Each finger of a child's prosthetic hand is a bending rubber back with gripping pads on its palm side. Design the pad nearest the hand.

- The back is 13 mm wide. Its outer face is an arc of 66 mm radius, starting square to the hand's face; the pad joins it 5 mm below that face.
- The first joint bends 55 degrees. Its centre is 16 degrees along the arc, 1.5 mm below the outer face. The next pad takes half of the bend.
- A tendon runs through the pad, 6.9 mm below the outer face at the hand and 9 mm at the joint, in a rigid core 5 mm wide that reaches 2 mm past it. Halfway along the pad the core has a cross rib, 9 mm wide and about 1.5 mm thick, which reaches from the back down to 8 mm below the outer face.
- The neighbouring finger is 2 mm away.
- It presses on toys and cups with a tendon pull of 15 N, and touches faces.
- 40 a year.

A pad has to mould itself to objects, so it is soft silicone, 30 Shore A, cast round the rigid core. The back is moulded onto it afterwards, so no glue is needed.

It is as wide as the back and brings the finger to 12 mm thick. That covers the core with 4 mm at each side, but 2 mm at its rib, and, on the palm side, about 3 mm at the hand, thinning to 1 mm at the joint, where the tendon lies deepest.

The end at the joint slopes 28 degrees, half of the 55 plus a little. It meets the next pad just past the full bend, and the two faces are the finger's stop. The slope leaves the pad about 15 mm long at the back and 9 mm on the palm side. The other end is square and lies against the hand.

Outer edges are rounded by 1.8 mm and the corner at the joint by 2.2 mm, for skin and for easy release from the mould.

CAD program (FreeCAD, mm):

```python
"""Finger root pad.

The origin is the centre of the back's arc, in the middle of the finger's width. The finger's second joint,
35 degrees along the arc, lies on +x, and the hand toward +z.
"""

import FreeCAD as App
import Part
from FreeCAD import Vector
from math import atan2, cos, degrees, hypot, radians, sin, sqrt

THICK, NOTCHES, BEND = 12, (16, 35), 55
ROOT_TENDON, TENDON = 6.9, 9
DIGIT_R, DIGIT_W, BACK_T = 66, 13, 5
PAD_EDGE = 1.8
PAD_CORNER = 2.2
HINGE = 3
CORE_W = 5
CORE_WALL = 2
KEEL_W, KEEL_DEPTH = 9, 1.8
KEEL_RIB, KEEL_RIB_DEEP = 1.6, 8


def along(angle, depth, y=0):
    r, turn = DIGIT_R - depth, radians(NOTCHES[-1] - angle)
    return Vector(r * cos(turn), y, r * sin(turn))


def flank(depth):
    """The angle at which the notch's face reaches this depth."""
    # A notch's faces meet just past the whole bend.
    lean, r = -radians((BEND + 1) / 2), DIGIT_R - HINGE / 2
    run = r * cos(lean) - sqrt((DIGIT_R - depth) ** 2 - (r * sin(lean)) ** 2)
    return NOTCHES[0] + degrees(atan2(run * sin(lean), r - run * cos(lean)))


def sector(outer, outer_ends, inner, inner_ends, width):
    a, b = outer_ends
    c, d = inner_ends
    y = -width / 2
    top = [along(angle, outer, y) for angle in (a, (a + b) / 2, b)]
    bottom = [along(angle, inner, y) for angle in (d, (c + d) / 2, c)]
    outline = Part.Wire([
        Part.Arc(*top).toShape(),
        Part.LineSegment(top[2], bottom[0]).toShape(),
        Part.Arc(*bottom).toShape(),
        Part.LineSegment(bottom[2], top[0]).toShape(),
    ])
    return Part.Face(outline).extrude(Vector(0, width, 0))


def side_edges(part):
    """The outline of both flanks, but for where pad meets back and where the digit meets the hand."""
    edges = []
    for edge in part.Edges:
        mid = edge.valueAt((edge.FirstParameter + edge.LastParameter) / 2)
        on_side = abs(abs(mid.y) - DIGIT_W / 2) < 0.01
        on_back = abs(hypot(mid.x, mid.z) - DIGIT_R + BACK_T) < 0.01
        at_root = abs(degrees(atan2(mid.z, mid.x)) - NOTCHES[-1]) < 0.01
        if on_side and not on_back and not at_root:
            edges.append(edge)
    return edges


def keel():
    """The rib of the core's hold in the back, which reaches down into the pad."""
    middle = flank(BACK_T) / 2
    half = degrees(KEEL_RIB / 2 / DIGIT_R)
    rib = (middle - half, middle + half)
    return sector(KEEL_DEPTH, rib, KEEL_RIB_DEEP, rib, KEEL_W)


def core_room():
    """What a core takes of its pad: the middle, from the back to just under the tendon."""
    entry, leave = along(0, ROOT_TENDON), along(flank(TENDON), TENDON)
    bore = leave - entry
    across = Vector(0, 1, 0)
    room = Part.makeBox(CORE_W, CORE_WALL + THICK, bore.Length + 2 * CORE_W,
                        Vector(-CORE_W / 2, -CORE_WALL, -CORE_W))
    room.Placement = App.Placement(entry, App.Rotation(across, bore.cross(across), bore, "ZXY"))
    return room


def pad_body():
    """A gripping pad's outer shape."""
    stop = flank(THICK)
    pad = sector(BACK_T, (0, flank(BACK_T)), THICK, (0, stop), DIGIT_W)
    corner = along(stop, THICK)
    pad = pad.makeFillet(PAD_CORNER, [e for e in pad.Edges if (e.CenterOfMass - corner).Length < 0.01])
    return pad.makeFillet(PAD_EDGE, side_edges(pad))


def digit_pad():
    """Soft silicone: one gripping pad round its core."""
    return pad_body().cut(core_room()).cut(keel()).removeSplitter()


result = digit_pad()
Part.show(result)
```
